Two of these pieces, 52 mm apart inside, form the sides of the folding prop behind a wearable chair's calf. From the top pivot (back, down), each hangs on an 8 mm screw with a 10 mm outside bush, in a 12.5 mm gap that also holds a 1 mm washer, and takes a brace pin with a 9 mm seat at (20, 80); cross members 8 mm thick join the pair with top faces at 42, 172 and 210 mm, the upper ones being two 10 mm bars at 0 and 40 mm back, the others plates 50 mm deep. The pivot carries an estimated 830 N and the brace pin 880 N, indoors, and 20 are needed a year.

The piece is a small ladder, and cutting it whole from one plate avoids welding its rails to its rungs. I laser cut 10 mm S235, which also welds readily to the cross members. It leaves 1.5 mm of side room in the pivot gap after the washer.

The frame is 50 mm deep, to match the plates, with 10 mm rails. Three windows take out the rest. The rung at the brace pin is 16 mm high, which leaves 3.5 mm above and below the 9 mm seat.

Above the top bars only one arm reaches the pivot. It deepens to 15 mm at its root. If all 830 N acted across it, the stress there would be 830 × 42 / 375 mm³ = 93 MPa, well below the steel's 235. The eye has a 9 mm radius round the 10 mm bush seat.

Both seats are reamed after welding, in line with the opposite frame.

CAD program (build123d, mm):

```python
"""Side frame. The pivot's axis is the origin; x points back and y up, so places below the pivot have a negative y."""

from build123d import *

OUTER, INNER = 1, -1
PROP_U, BRACE_PIN_S = 20, 80  # the prop's middle line, and the brace pins down from the pivot
LEAD_IN = 0.3
BUSH_WALL = 1
PIVOT_D = 8  # the pivot screw
PIVOT_SEAT = PIVOT_D + 2 * BUSH_WALL
RAIL = 10
CAGE_PLATE = 8
CAGE_DEPTH = 2 * PROP_U + RAIL
CAGE_PLATES_S = (42, 172, 210)  # top faces of the cross members, down from the pivot
EYE_R = 9
BRACE_PIN_SEAT = 9
NECK = 15  # the depth of the side frames' arms at their root
FLAT = Location()


def rounded(corners):
    """A polygon through corners (a, b), or (a, b, radius) where it is rounded."""
    with BuildSketch() as face:
        Polygon(*[c[:2] for c in corners], align=None)
        for c in corners:
            if len(c) > 2 and c[2]:
                fillet(face.vertices().sort_by_distance((*c[:2], 0))[0], c[2])
    return face.sketch


def seat_hole(diameter, *places, depth=None):
    """Reamed or bored holes with a lead-in."""
    with Locations(*places):
        CounterSinkHole(diameter / 2, diameter / 2 + LEAD_IN, depth, 90)


def facing(frame, point, height, side=OUTER):
    """A place on a frame, with its z looking to that side."""
    return frame * Pos(*point, side * height) * Rot(90 - 90 * side, 0, 0)


def neck_back(s):
    """x of the back of the side frame's arm, so far below the pivot."""
    return RAIL / 2 + (NECK - RAIL) * s / CAGE_PLATES_S[0]


half, back = RAIL / 2, CAGE_DEPTH - RAIL / 2
top, middle, bottom = CAGE_PLATES_S
windows = [(top + RAIL, BRACE_PIN_S - 8), (BRACE_PIN_S + 8, middle), (middle + CAGE_PLATE, bottom)]
with BuildPart() as frame:
    with BuildSketch() as outline:
        add(rounded([(-half, 0), (-half, -bottom - CAGE_PLATE, 2), (back, -bottom - CAGE_PLATE, 2), (back, -top, 2), (neck_back(top), -top, 5), (half, 0)]))
        Circle(EYE_R)
        fillet([v for v in outline.vertices() if -EYE_R < v.Y < -1], 5)
        for s0, s1 in windows:
            with Locations((PROP_U, -(s0 + s1) / 2)):
                RectangleRounded(CAGE_DEPTH - 2 * RAIL, s1 - s0, 3, mode=Mode.SUBTRACT)
    extrude(amount=RAIL)
    seat_hole(PIVOT_SEAT, Pos(0, 0, RAIL), Rot(180, 0, 0))
    seat_hole(BRACE_PIN_SEAT, Pos(PROP_U, -BRACE_PIN_S, RAIL), facing(FLAT, (PROP_U, -BRACE_PIN_S), 0, INNER))

result = frame.part
```
